This is the face half of a small humanoid's head, 200 a year, for indoor use and the odd knock. From a datum on the neck's turning axis (x across, forward is -y, z up) it meets the rear half at y = 0 and is held by a head plate whose ends lie at x = ±63.8 with M3 threads at y = -9, z = 68; ear caps 63 across, centred at z = 89, cover those and snap into 8 mm holes at y = -10. It holds a visor 2.1 thick, about 114 wide and from z = 16 to 117, before a 90 mm wide camera at z = 101, lets sound down to microphones at (0, -28) and (±24.2, -14) whose seals press on the crown's inside at about z = 177, stays under z = 188, and must let the neck pass below while the head bows 47° about an axis along x at y = -9, z = 10, with its chin clear of a collar whose top lies at z = -31 round a well 92 across.

A face is all double curves, and the finish shows, so it is moulded in dark PC-ABS, 2.5 thick. The tool opens forward, and the skin leans 2° along that pull.

The visor drops into a rebate from outside. Behind it a ledge 1.8 thick and some 2.5 to 4 wide takes the adhesive. The window's edges lean 3°, so the tool halves can shut on each other there without scuffing.

The screw and peg holes point sideways, which costs one slide on each side. In return all of them hide under the ear caps, and a flat on each side gives the caps a true seat. The three 2 mm microphone ports point upward, across both movements, so they are drilled after moulding.

Behind the chin the underside is cut away along a line that climbs to the seam, which leaves the neck free as the head bows. The crown ends 184 above the datum.

CAD program (build123d, mm):

```python
"""Helmet front."""

import functools
import math
from bisect import bisect
from dataclasses import dataclass
from itertools import accumulate
from build123d import *

HEIGHT = 1176
ANKLE_Z = 56  # pitch axis above the floor
SHIN = 280
THIGH = 134  # hip yaw face to knee
HIP_YOKE = 82  # hip roll axis to hip yaw face
HIP_DROP = 20  # roll axis under the pitch axis
KNEE_Z = ANKLE_Z + SHIN
HIP_ROLL_Z = KNEE_Z + THIGH + HIP_YOKE
HIP_Z = HIP_ROLL_Z + HIP_DROP
WAIST_RISE = 68  # hip pitch axis to the waist's output face
WAIST_Z = HIP_Z + WAIST_RISE
NECK_FACE_RISE, NECK = 298, 54  # waist to neck yaw face, and on to the top of the neck
NECK_Z = WAIST_Z + NECK_FACE_RISE + NECK
WALL, SEAM, DRAFT = 2.5, 0.3, 1  # covers; degrees on those that are moulded
SHUT_OFF = 3  # degrees by which a cover's edges lean where the mould's halves meet
CLEARANCE = {2: 2.4, 2.9: 3.4, 3: 3.4, 4: 4.5, 5: 5.5, 6: 6.6}
HEADS = {"ISO4762": {2: (3.8, 2), 3: (5.5, 3), 4: (7, 4), 5: (8.5, 5), 6: (10, 6)}, "ISO7380": {3: (5.7, 1.65), 4: (7.6, 2.2), 5: (9.5, 2.75), 6: (10.5, 3.3)}, "TAPPING": {2.9: (5.5, 2.4)}}
AXES = {"x": Vector(1, 0, 0), "y": Vector(0, 1, 0), "z": Vector(0, 0, 1)}
PLANES = {"x": Plane.YZ, "y": Plane.XZ, "z": Plane.XY}  # sketches are drawn in (y, z), (x, z) and (x, y)
sin, cos, tan = (lambda a, f=f: f(math.radians(a)) for f in (math.sin, math.cos, math.tan))


def way(axis):
    return AXES[axis[1]] * (1 if axis[0] == "+" else -1) if isinstance(axis, str) else Vector(axis)


def facing(axis, origin, up=None):
    """A place whose z lies along axis and whose y lies along up."""
    z = way(axis)
    y = way(up) if up else Vector(0, 0, 1) if abs(z.Z) < 0.9 else Vector(0, 1, 0)
    return Plane(origin, x_dir=y.cross(z), z_dir=z).location


def on(axis, level, points):
    """Places on the face that looks along axis, at that level."""
    return [facing(axis, PLANES[axis[1]].from_local_coords(p) + AXES[axis[1]] * level) for p in points]


def ring_of(count, circle_d, start=0.0):
    return [(circle_d / 2 * cos(start + 360 * k / count), circle_d / 2 * sin(start + 360 * k / count)) for k in range(count)]


def symmetric(half):
    """A closed outline from its right half, drawn upward."""
    return [*half, *[(-p[0], *p[1:]) for p in reversed(half)]]


def circle(d, u=0.0, v=0.0):
    with BuildSketch() as sketch, Locations((u, v)):
        Circle(d / 2)
    return sketch.sketch


def rect(u0, u1, v0, v1, r=0.0):
    with BuildSketch() as sketch, Locations(((u0 + u1) / 2, (v0 + v1) / 2)):
        RectangleRounded(abs(u1 - u0), abs(v1 - v0), r) if r else Rectangle(abs(u1 - u0), abs(v1 - v0))
    return sketch.sketch


def enclosed(spans):
    """The face inside corners that are a point or three points of an arc, with straight lines between them."""
    with BuildSketch() as sketch:
        with BuildLine():
            for here, after in zip(spans, spans[1:] + spans[:1]):
                if len(here) == 3:
                    ThreePointArc(*here)
                if (here[-1] - after[0]).length > 1e-6:
                    Line(here[-1], after[0])
        make_face()
    return sketch.sketch


def polygon(corners):
    """Corners (u, v), or (u, v, radius) where they are rounded."""
    points, spans = [Vector(c[0], c[1]) for c in corners], []
    for k, (p, corner) in enumerate(zip(points, corners)):
        a, b = (points[k - 1] - p).normalized(), (points[(k + 1) % len(points)] - p).normalized()
        r, half = corner[2] if len(corner) > 2 else 0, a.get_angle(b) / 2
        spans.append([p + a * (r / tan(half)), p + (a + b).normalized() * (r / sin(half) - r), p + b * (r / tan(half))] if r else [p])
    return enclosed(spans)


def pad(axis, start, end, *sketches, mode=Mode.ADD):
    """Extrudes sketches along an axis, from one level to another."""
    faces = [Pos(AXES[axis] * start) * (PLANES[axis] * face) for sketch in sketches for face in sketch.faces()]
    return extrude(faces, amount=abs(end - start), dir=AXES[axis] * math.copysign(1, end - start), mode=mode)


pocket = functools.partial(pad, mode=Mode.SUBTRACT)
keep = functools.partial(pad, mode=Mode.INTERSECT)
prism = functools.partial(pad, mode=Mode.PRIVATE)


def drafted(axis, start, end, outline, angle=DRAFT):
    """A prism whose outline(grow) widens by the draft from start to end."""
    ends = ((start, 0), (end, abs(end - start) * tan(angle)))
    return Solid.make_loft([Pos(AXES[axis] * level) * (PLANES[axis] * outline(grow).wire()) for level, grow in ends], ruled=True)


def roof(ridge, side):
    """What lies beyond a ridge along x at that height, whose slopes have draft toward both ends of y: side 1 above it, -1 under it."""
    return prism("x", -200, 200, polygon([(-SEAM / 3, ridge), (SEAM / 3, ridge), *[(y, ridge - side * 200 * tan(DRAFT) + up) for y, up in ((200, 0), (200, side * 60), (-200, side * 60), (-200, 0))]]))


def turned(profile, places=(Location(),), mode=Mode.ADD):
    """Revolves corners (diameter, z), or (diameter, z, chamfer), about the z of each place."""
    points, corners = [Vector(c[0] / 2, c[1]) for c in profile], []
    for k, (p, corner) in enumerate(zip(points, profile)):
        near = (points[k - 1], points[(k + 1) % len(points)])
        corners += [[p + (q - p).normalized() * corner[2]] for q in near] if len(corner) > 2 else [[p]]
    solid = revolve(Plane.XZ * enclosed(corners).face(), Axis.Z, mode=Mode.PRIVATE).solid()
    add([solid.moved(place) for place in places], mode=mode)


def holes(places, *steps):
    """Stepped holes along the z of each place; steps are (diameter, from, to), downward."""
    turned([(0, steps[0][1]), *[corner for d, top, end in steps for corner in ((d, top), (d, end))], (0, steps[-1][2])], places, Mode.SUBTRACT)


@dataclass
class Screws:
    """A pattern of screws: the places where their heads bear, and the thickness that they clamp."""

    kind: str
    seats: list
    grip: float

    standard = property(lambda s: s.kind.split()[0])
    d = property(lambda s: float(s.kind.split()[1].lstrip("M").split("x")[0]))
    length = property(lambda s: float(s.kind.split("x")[1]))
    counterbore = property(lambda s: round(HEADS[s.standard][s.d][0] + 0.7, 1))


def clearance(screws, sink=0.0):
    """Clearance holes, counterbored by sink."""
    holes(screws.seats, *([(screws.counterbore, sink, 0)] if sink else []), (CLEARANCE[screws.d], 0, -screws.grip))


UPRIGHT = Plane((0, 0, 0), x_dir=(0, 0, 1), z_dir=(0, 1, 0))  # rows (z, x0, x1, y0, y1, fullness, widest y)


def section(x, y0, y1, z0, z1, n, mid, slope):
    """The outline across X at x: y0 to y1 wide at height mid, z0 to z1 high. n: 2 an ellipse, 3 full, 6 nearly square. Both halves lean in from mid by slope."""
    y, half, edges = (y0 + y1) / 2, (y1 - y0) / 2, []
    for high in (z1 - mid, z0 - mid):
        turns = [k * math.pi / 400 for k in range(401)]
        rise = [abs(math.sin(t)) ** (2 / n) if 0 < k < 400 else 0 for k, t in enumerate(turns)]
        fine = [Vector(x, y + (half - slope * abs(high) * r) * math.copysign(abs(math.cos(t)) ** (2 / n), math.cos(t)), mid + high * r) for t, r in zip(turns, rise)]
        run = [0, *accumulate((b - a).length for a, b in zip(fine, fine[1:]))]
        spots = [(bisect(run, s := run[-1] * k / 12) - 1, s) for k in range(1, 12)]
        points = [fine[0], *(fine[i] + (fine[i + 1] - fine[i]) * ((s - run[i]) / (run[i + 1] - run[i])) for i, s in spots), fine[-1]]
        ways = [Vector(0, -slope * abs(high), sign * high).normalized() * (run[-1] / 12) for sign in (1, -1)]
        edges.append(Edge.make_spline(points, ways, parameters=list(range(13)), scale=False))
    return Wire(edges)


def domed(row, depth, tip):
    """Rows that close an end as a dome, whose tip lies at that y."""
    x, y0, y1, z0, z1, n, mid = row
    y = (y0 + y1) / 2
    shares = (0.12, 0.2, 0.3, 0.4, 0.5, 0.6, 0.7, 0.8, 0.87, 0.93, 0.97, 0.99, 1)
    return [(x + depth * (1 - math.sqrt(1 - f * f)), y + (y0 - y) * f, y + (y1 - y) * f, tip + (z0 - tip) * f, tip + (z1 - tip) * f, n, tip + (mid - tip) * f) for f in shares]


def even(rows, count):
    """Rows at even steps, on curves that pass through the given ones and never overshoot them."""
    steps = [math.hypot(b[0] - a[0], max(abs(v - u) for u, v in zip(a[1:5], b[1:5]))) for a, b in zip(rows, rows[1:])]
    rates = [[(v - u) / h for u, v in zip(a, b)] for a, b, h in zip(rows, rows[1:], steps)]
    slopes = [rates[0], *([2 * p * q / (p + q) if p * q > 0 else 0 for p, q in zip(a, b)] for a, b in zip(rates, rates[1:])), rates[-1]]
    out = []
    for i in range(count):
        s, k = i * sum(steps) / (count - 1), 0
        while k < len(steps) - 1 and s > steps[k]:
            s, k = s - steps[k], k + 1
        t, h = s / steps[k], steps[k]
        out.append([(1 + 2 * t) * (1 - t) ** 2 * a + t * (1 - t) ** 2 * h * p + t * t * (3 - 2 * t) * b + t * t * (t - 1) * h * q for a, b, p, q in zip(rows[k], rows[k + 1], slopes[k], slopes[k + 1])])
    return out


@functools.cache
def body(rows, wall=0.0, start=(0, 0), end=(0, 0), count=12, draft=0):
    """A smooth upright solid through rows; start and end close it with domes (depth, y of the tip). With wall: the room inside, which runs past an open end."""
    if wall:
        last = len(rows) - 1
        slope = lambda k, i: (rows[min(k + 1, last)][i] - rows[max(k - 1, 0)][i]) / (rows[min(k + 1, last)][0] - rows[max(k - 1, 0)][0])
        rows = [(r[0], *(r[i] + wall * math.hypot(1, slope(k, i)) * (1 if i % 2 else -1) for i in range(1, 5)), *r[5:]) for k, r in enumerate(rows)]
    for sign, (depth, tip) in ((1, start), (-1, end)):
        first, *rest = rows[::sign]
        first = (first[0] + sign * (wall if depth else -bool(wall)), *first[1:])
        rows = ((domed(first, sign * (depth - wall), tip) if depth else [first]) + rest)[::sign]
    return Solid.make_loft([UPRIGHT * section(*r, tan(draft)) for r in even(rows, count)])


def mirror_place(place):
    """The place of the copy on the other side, for a piece that is symmetric about its own YZ plane."""
    p = Plane(place)
    return Plane((-p.origin.X, p.origin.Y, p.origin.Z), x_dir=(p.x_dir.X, -p.x_dir.Y, -p.x_dir.Z), z_dir=(-p.z_dir.X, p.z_dir.Y, p.z_dir.Z)).location


def opposite(screws):
    return Screws(screws.kind, [mirror_place(place) for place in screws.seats], screws.grip)


def paired(screws):
    return Screws(screws.kind, [*screws.seats, *opposite(screws).seats], screws.grip)


HEAD_PLATE = (64, 8, 63.8)  # underside, thickness, half width
HELMET_SCREWS = {side: Screws("ISO7380 M3x10", on("+x", HEAD_PLATE[2] + 2.6, [(side * 9, HEAD_PLATE[0] + HEAD_PLATE[1] / 2)]), 2.6) for side in (1, -1)}
HELMET_ROWS = ((-4, -67.3, 67.3, -76, 71, 2.65, 0), (98, -70.3, 70.3, -79, 78, 2.65, 0), (HEIGHT - NECK_Z, -69.8, 69.8, -79, 78, 2.65, 0))
CHIN, CROWN = (68, -45), (58, 0)  # domes: depth, y of the tip
JAW_LINE = [(-43, -10), (-43, 2), (0, 47, 20), (100, 68), (100, -10)]
EAR_Z = 89
EAR_X = 67.5
FACET_LEAN = 2.3
PEG_HOLE, PEG_Y = 8, 10  # each ear cap snaps into one hole of each half of the helmet
VISOR_LEDGE = -38  # the ledge behind the visor ends here, before it runs out to an edge
BRACKET_TOP = 160
MIC_BOARD, MIC_CIRCLE, MIC_PORT = BRACKET_TOP + 7.6, 56, 2  # top of the array's board; its microphones; their ports in the crown
MIC_SPOTS = ring_of(6, MIC_CIRCLE, 30)


def ear_facet(side, wall):
    """What is taken off the helmet's side to seat an ear cap."""
    corners = [(-wall, -SEAM / 3), (-wall, SEAM / 3), *[(up - wall - 60 * tan(DRAFT), y) for y, up in ((60, 0), (60, 20), (-60, 20), (-60, 0))]]
    return prism("z", -60, 60, polygon(corners)).moved(Rot(0, 0, 90 - 90 * side) * Pos(EAR_X + 0.1, 0, EAR_Z) * Rot(0, FACET_LEAN, 0))


@functools.cache
def helmet(wall):
    return body(HELMET_ROWS, wall, CHIN, CROWN, 30, 2 * DRAFT).cut(ear_facet(1, wall), ear_facet(-1, wall), roof(HEIGHT - NECK_Z - wall - 0.1, 1), roof(HELMET_ROWS[0][0] + wall - 0.5, -1))


def visor_outline(grow=0.0):
    return polygon(symmetric([(44 + 0.8 * grow, 16 - grow, 34 + grow), (57 + grow, 64, 120), (57 + grow, 117 + grow, 24 + grow)]))


def visor_prism(grow, angle=DRAFT):
    return drafted("y", -25, -100, lambda more: visor_outline(grow + more - 0.7), angle)


def visor_window():
    return visor_prism(-4.2, SHUT_OFF)


def peg_places(side):
    """On both ears of the helmet's half that lies on that side."""
    return [p for s, axis in ((1, "+x"), (-1, "-x")) for p in on(axis, s * EAR_X, [(side * PEG_Y, EAR_Z)])]


def mic_ports(side):
    return [(x, y) for x, y in MIC_SPOTS if y * side > 0]


side = -1
drilled = True

with BuildPart() as part:
    add(helmet(0))
    add(helmet(WALL), mode=Mode.SUBTRACT)
    keep("y", side * SEAM / 2, side * 100, rect(-80, 80, -10, 200))
    pocket("x", -80, 80, polygon(JAW_LINE))
    clearance(paired(HELMET_SCREWS[side]), sink=15)
    holes(peg_places(side), (PEG_HOLE, 2, -4))
    if side < 0:
        add((visor_prism(2.4) & helmet(1)).cut(helmet(5.6), prism("y", VISOR_LEDGE, 0, rect(-80, 80, -10, 200))))
        add(visor_prism(0.2).cut(helmet(3.8)), mode=Mode.SUBTRACT)
        add((visor_prism(0.6) & prism("y", -100, -60, rect(-7, 7, 110, 125))).cut(helmet(3.8)), mode=Mode.SUBTRACT)  # room for the scar of the visor's gate
        add(visor_window(), mode=Mode.SUBTRACT)
    if drilled:
        pocket("z", MIC_BOARD, 200, *[circle(MIC_PORT, *p) for p in mic_ports(side)])

result = part.part
```
